- Function: the seat of a small water regulator in a robot's suction foot. A poppet closes on it from below.
- Datum: top of the brass bush that holds it, z = 0; the bush has an M10 × 1 thread, 9 mm long.
- Poppet: a 90 degree cone, 7.5 mm across at its base, with a 2 mm stem that passes up through the seat. It must close at z = −8 and drops 1.5 mm to open.
- Above: a room 43 mm across. The stud in the middle of a diaphragm comes down to z = 5.5.
- Forces: a setting spring pushes the poppet open with 7.3 N; its own spring resists with 2 N, and water at 3 bar presses it shut.
- Flow: 1.5 l/min when open.
- It must come out with a spanner or socket for cleaning.
- Twelve a year, always wet.

The bore decides whether the regulator opens at all. At 4 mm, 3 bar press on 12.6 mm² with 3.8 N. With the poppet's own spring that makes 5.8 N, against 7.3 N from the setting spring. A 5 mm bore would raise the water's share to 5.9 N, and the valve would stay shut.

Round the 2 mm stem, 9.4 mm² remain. At 1.5 l/min the water passes at 2.7 m/s, which costs only a few kilopascals.

I turn the seat from hexagon brass bar, the same metal as its bush. The hexagon stays as the head, 14 mm across flats and 3 mm high, which is 2.5 mm below the stud's lowest point.

The threaded shank is 8 mm long and so puts the sealing edge at z = −8. That edge is faced and reamed in one chucking, to be square and round. A 2 mm relief under the head lets the thread screw home.

The part in build123d (millimetres):

```python
"""Valve seat."""

from build123d import *

SEAT_AF = 14
SEAT_HEAD = 3
SEAT_THREAD = 10
SEAT_L = 8
SEAT_BORE = 4


def turned(points, rounds=()):
    """A piece turned about Z from its half section (r, z); rounds: (corner, radius)."""
    with BuildPart() as body:
        with BuildSketch(Plane.XZ) as section:
            with BuildLine():
                Polyline(*points, close=True)
            make_face()
            for corner, radius in rounds:
                fillet(section.vertices().sort_by_distance((*corner, 0))[0], radius)
        revolve(axis=Axis.Z)
    return body.part


SEAT_RELIEF = (8.4, 2)

relief_d, relief_w = SEAT_RELIEF
with BuildPart() as seat:
    with BuildSketch():
        RegularPolygon(SEAT_AF / 2, 6, major_radius=False)
    extrude(amount=SEAT_HEAD)
    add(turned([(0, 0), (relief_d / 2, 0), (relief_d / 2, -relief_w), (SEAT_THREAD / 2, -relief_w), (SEAT_THREAD / 2, 0.8 - SEAT_L), (SEAT_THREAD / 2 - 0.8, -SEAT_L), (0, -SEAT_L)]))
    Hole(SEAT_BORE / 2)

result = seat.part
```
